A tracked pool robot runs on four identical wheels, the front pair driven; that makes 120,000 a year. Positions are along the axle, x from the robot's centre plane, mm.

- Two flanged plain bushes, 12 × 14 × 10, press into the ends; their flanges bear at x 143 and 183.
- Track: inner face at radius 80, 40 teeth to a turn, 5 high, x 157.3 to 187.2. The wheel must stop it drifting inward.
- Outer disc: seats at x 186, three 3.5 screws at radius 31. It stops outward drift.
- Drive gear: seat x 150, bore 20.4, web 3.2, three keyways 4.15 wide to radius 14.3, three 2.9 screws at radius 19.
- A foam ring, which may be grooved, fills x 171 to 190, radius 12 to 70.
- Fixed on the inner side: at the front a gear cover to x 153.3, outside radius 32.5, with a boss 11.4 across at radius 43 that reaches x 158.8; at the rear a chassis ring, radius 20 to 23, to x 149.
- 300 N radially at x 174; 6 N·m peak; 22 rpm.
- Works wetted by sandy pool water, without grease.

Acetal suits wet, ungreased teeth and holds its size in water, and this quantity pays for a mould. One shape covers both pairs, so gear bosses and keys are on every wheel.

The web is 3.5 mm thick and ends at x 171, where the foam starts. Its middle is under 5 mm from the plane of the 300 N load, so the rim hardly tips. Six ribs on each side stiffen it, 8 mm high inside and 12 mm outside, where they run into the foam's grooves. The inner ones end at x 159.5 and pass the gear cover's boss by 0.7 mm, so they can't be higher.

Forty teeth 5.4 mm high leave at least 0.4 mm under the track's teeth. A full-height flange, x 154 to 157, stops inward drift.

The hub is 20 mm thick, which leaves 3 mm round the bushes. The outer bush takes about 254 N of the load: over 12 × 9 mm that is 2.4 MPa. Three keys on the hub carry the gear's torque, so its screws only clamp.

CAD program (build123d, mm):

```python
"""Wheel. It is drawn along z, which is the brief's x and counts from the robot's centre plane."""

import math
from build123d import *

DRAFT = 0.6
UP = (0, 0, 1)
DOWN = (0, 0, -1)
CUT = Mode.SUBTRACT
PILOT = {2.2: 1.7, 2.9: 2.3, 3.5: 2.7, 4.2: 3.3}  # cored holes for ISO 7049 thread-forming screws
WHEEL_R = 80
WHEEL_RIBS = 40
LUG_X = (157.3, 187.2)
WHEEL_X, WEB_X, RIM_R = (154, 190), (167.5, 171), 74.6
HUB_D, HUB_X, HUB_KEY = 20, (143, 183), (14, 4)  # the keys' outer radius and width
SPOKES = range(8, 368, 60)
DISC_SCREWS = (31, -30)
DISC_SEAT = 186
BUSH, BUSH_FLANGE, BUSH_SEAT = (12, 14, 10), (20, 1), 13.92  # flanged plastic bushes, wetted by the pool's water
GEAR_X, GEAR_WEB, GEAR_SCREW_R = (138, 150), 3.2, 19


def polar(r, angle):
    return r * math.cos(math.radians(angle)), r * math.sin(math.radians(angle))


def lean(length, draft=DRAFT):
    return length * math.tan(math.radians(draft))


def rod(at, way, d, length, draft=0):
    """A round pin from at along way; with draft it narrows toward its end."""
    plane = Plane(origin=at, z_dir=way)
    return Solid.make_cone(d / 2, d / 2 - lean(length, draft), length,
                           plane) if draft else Solid.make_cylinder(d / 2, length, plane)


def polygon(points, r=0):
    """A flat face; r rounds every corner, or each by its own radius."""
    corners = list(zip(points, r if isinstance(r, list) else [r] * len(points)))
    if sum(a[0] * b[1] - a[1] * b[0] for a, b in zip(points, [*points[1:], points[0]])) < 0:
        corners.reverse()
    face = Face(Wire.make_polygon([point for point, _ in corners]))
    for point, radius in corners:
        if radius:
            face = face.fillet_2d(radius, [face.vertices().sort_by_distance(Vector(point))[0]])
    return face


def oblong(w, h, r=0, at=(0, 0)):
    return polygon([(at[0] + a * w / 2, at[1] + b * h / 2) for a, b in ((-1, -1), (1, -1), (1, 1), (-1, 1))], r)


def prism(face, start, end, draft=0, plane=Plane.XY):
    """The face, drawn on the plane, raised from one level to another; with draft it narrows toward the second."""
    way = Vector(0, 0, abs(end - start))
    solid = Solid.extrude_taper(face, way, draft) if draft else Solid.extrude(face, way)
    return (solid if end > start else solid.mirror(Plane.XY)).transform_shape(plane.offset(start).reverse_transform)


def turned(points, at=(0, 0, 0), way=UP):
    """The outline (radius, height) turned about an axis."""
    solid = Solid.revolve(Face(Wire.make_polygon([(r, 0, z) for r, z in points])), 360, Axis.Z)
    return solid.transform_shape(Plane(origin=at, z_dir=way).reverse_transform)


def rib(a, b, root, tip, t=2, plane=Plane.XY):
    """A drafted rib from a to b that is t thick at its root."""
    (ax, ay), (bx, by) = a, b
    length = math.hypot(bx - ax, by - ay)
    nx, ny = (ay - by) / length * t / 2, (bx - ax) / length * t / 2
    return prism(polygon([(ax - nx, ay - ny), (bx - nx, by - ny), (bx + nx, by + ny), (ax + nx, ay + ny)]), root, tip, DRAFT, plane)


def pilot(at, way, size, depth):
    r = PILOT[size] / 2 + 0.05
    return turned([(0, -0.5), (r + 0.4, -0.5), (r + 0.4, 0), (r, 0.4), (r - lean(depth), depth), (0, depth)], at, way)


def bosses(tips, way, size, length, depth):
    """Screw bosses with cored holes, in the piece that is being built; way points from tip to root."""
    add([rod(tip, way, 2.1 * size + 0.4, length, -DRAFT) for tip in tips])
    add([pilot(tip, way, size, depth) for tip in tips], mode=CUT)


def thirds(r, angle=0):
    return [polar(r, angle + 120 * k) for k in range(3)]


inner, outer = WHEEL_X
hub0, hub1 = HUB_X
web0, web1 = WEB_X
tips, (key_r, key_w) = WHEEL_R, HUB_KEY
seat, deep = BUSH_SEAT / 2, BUSH[2] - BUSH_FLANGE[1]
tooth = prism(oblong(tips - RIM_R + 1.5, 3.2, at=((tips + RIM_R - 1.5) / 2, 0)), inner + 3, LUG_X[1] + 0.3, DRAFT)
key = prism(oblong(4.4, key_w + 0.3, at=(key_r - 2, 0)), web0 + 0.5, GEAR_X[1] - GEAR_WEB, DRAFT)
with BuildPart() as wheel:
    add(turned([(RIM_R - 3.4, inner), (tips, inner), (tips, inner + 3), (RIM_R, inner + 3),
                (RIM_R - lean(33), outer), (RIM_R - 3.4, outer), (RIM_R - 3.6, web1),
                (HUB_D / 2 + 0.2, web1), (HUB_D / 2, hub1), (seat + 0.4, hub1), (seat, hub1 - 0.4), (seat, hub1 - deep),
                (seat - 0.3, hub1 - deep), (seat - 0.5, web1), (seat - 0.2, hub0 + deep), (seat, hub0 + deep),
                (seat, hub0 + 0.4), (seat + 0.4, hub0), (HUB_D / 2 - 0.3, hub0),
                (HUB_D / 2, hub0 + 0.3), (HUB_D / 2 + 0.3, web0), (RIM_R - 3.6, web0)]))
    add([tooth.rotate(Axis.Z, k * 360 / WHEEL_RIBS) for k in range(WHEEL_RIBS)])
    add([key.rotate(Axis.Z, 60 + 120 * k) for k in range(3)])
    add([rib(polar(HUB_D / 2 - 1, angle), polar(RIM_R - 2, angle), web0 + 0.5, web0 - 8, 2.4) for angle in range(30, 390, 60)])
    add([rib(polar(HUB_D / 2 - 1, angle), polar(RIM_R - 2, angle), web1 - 0.5, web1 + 12, 2.4) for angle in SPOKES])
    bosses([(*at, DISC_SEAT) for at in thirds(*DISC_SCREWS)], DOWN, 3.5, DISC_SEAT - web1 + 0.5, 14)
    add([rib(a, b, web0 + 0.5, GEAR_X[1], 3) for a, b in zip(thirds(HUB_D / 2 - 1), thirds(GEAR_SCREW_R - 2))])
    bosses([(*at, GEAR_X[1]) for at in thirds(GEAR_SCREW_R)], UP, 2.9, web0 - GEAR_X[1] + 0.5, 17)

result = wheel.part
```
